- This short beam reaches inward from a tracked chassis's side frame. It supports the rear cross beam and takes the drive reducer's reaction.
- Datum: the side frame's inner face. The stub's axis leaves it square, 60 mm below and 88 mm ahead of the drive axis.
- The cross beam, 40 mm wide, lies along its top and continues past it to the other side. It brings up to 1.1 kN down, 59 mm from the datum.
- A reducer bracket, 8 mm thick, stands on its rear face, 70.5 to 78.5 mm from the datum. It needs a flat 30 mm high.
- Through that bracket comes 1,150 N, fore or aft, on a line 40 mm below the stub's axis and 91.5 mm from the datum.
- The reducer's case begins 28 mm behind the stub's axis.
- A plastic plug for 40 x 40 x 3 tube is pressed into the inner end, once the frame is welded and coated.
- Wet and muddy. 200 a year.

The bracket's force is off the axis, so the stub is both bent and twisted, and a closed section handles both. Tube of 40 x 40 x 3 in S355 matches the cross beam's width and leaves 8 mm to the reducer.

Bending at the side frame is 1,150 x 91.5 = 105 N m, or about 22 MPa, and from above at most 1,100 x 59 = 65 N m, or 14 MPa. The twist of 46 N m adds about 6 MPa of shear. All are low, so the outline is set by the joints: 5 mm corners leave exactly the 30 mm flat that the bracket needs. Cold-formed tube may come with corners of up to 7.2 mm and a flat of only 25.6 mm; the bracket's ends then stand 0.3 mm off the tube, which the weld fills.

The stub is 209 mm long, well past the bracket, which gives a long seam with the cross beam above. It needs only two square saw cuts and no holes, since its inner end stays open during welding.

The part in OpenSCAD (millimetres):

```openscad
// Stub beam. It lies along x with its middle at the origin, so the datum is an end face, 104.5 mm away; z is up.

$fn = 96;

GAUGE = 690;  // between the tracks' middles
BEAM = 40;
TUBE_WALL = 3;
TUBE_R = 5;
SIDE_W = 80;  // side tube 80 x 40
PLATE = 6;
CHEEK_OUT = SIDE_W / 2 + PLATE;
BEAM_L = GAUGE - 2 * CHEEK_OUT;
STUB_END = 90;
STUB_L = BEAM_L / 2 - STUB_END;
width = BEAM;
length = STUB_L;

module rounded_rectangle(w, h, r) {
    offset(r)
        square([w - 2 * r, h - 2 * r], center = true);
}

rotate([90, 0, 90])
    linear_extrude(length, center = true)
        difference() {
            rounded_rectangle(width, BEAM, TUBE_R);
            rounded_rectangle(width - 2 * TUBE_WALL, BEAM - 2 * TUBE_WALL, TUBE_R - TUBE_WALL);
        }
```
